Someone lifts the rounded lid of a desk by two of these, 48 a year in all. The lid is 15 mm thick, its outer face is 280 mm from a level hinge axis, and its inside can be reached with a screwdriver before the desk is assembled. The hand may put the full 45 N on one knob, along the lid's face. When the lid is open, the knob's own axis leans 18° from upright, and a drawer front must pass over it. The underside of that front is 284 mm above the hinge axis. The knob is handled daily and should look well on dark polished wood.

Fingers need an edge to pull on, yet the drawer front leaves little height. The knob is 14 mm high with a 25 mm head on a 12 mm neck, so the rim overhangs by 6.5 mm all round. With the lid open, its highest point is 282 mm above the hinge axis and clears the drawer by about 2 mm.

It is turned from brass and polished, which stands daily handling without a coating to wear through. The profile rises from one end, so it can be turned from bar and parted off. Its base is flat: across 12 mm the lid's curve falls away by only 0.06 mm.

An M4 thread, 10.5 mm deep in a 12 mm hole, takes a screw from inside the lid. At 45 N, 11 mm out, the screw sees some 80 N.

The model, in CadQuery:

```python
"""Knob. Its foot is at z = 0, on the lid's outer face, and z points straight out from the hinge axis, 280 mm below."""

import cadquery as cq

KNOB = (25, 14, 12)
KNOB_THREAD = 4
KNOB_PITCH = 0.7
KNOB_HOLE = (10.5, 12)  # how deep it is tapped and drilled


def shape(points):
    """An outline through points (x, y) or (x, y, corner radius)."""
    outline = [p[:2] for p in points]
    sketch = cq.Sketch().polygon(outline + outline[:1])
    for x, y, radius in (p for p in points if len(p) == 3):
        corner = cq.selectors.NearestToPointSelector((x, y, 0))
        sketch = sketch.reset().vertices(corner).fillet(radius)
    return sketch.reset()


def turned(profile):
    """A solid from a profile (radius, z)."""
    return cq.Workplane("XZ").placeSketch(shape(profile)).revolve(360, (0, 0, 0), (0, 1, 0))


def knob_profile(d, height, stem):
    rim = height - d / 5
    return [(0, 0), (stem / 2, 0), (stem / 2, rim - 1, d / 10), (d / 2, rim), (d / 2, height - 1.5, 2), (d / 4, height, d / 2), (0, height)]


size = KNOB

knob = turned(knob_profile(*size))
for d, depth in zip((KNOB_THREAD, KNOB_THREAD - KNOB_PITCH), KNOB_HOLE):
    knob = knob.cut(cq.Workplane("XY").circle(d / 2).extrude(depth))

result = knob
```
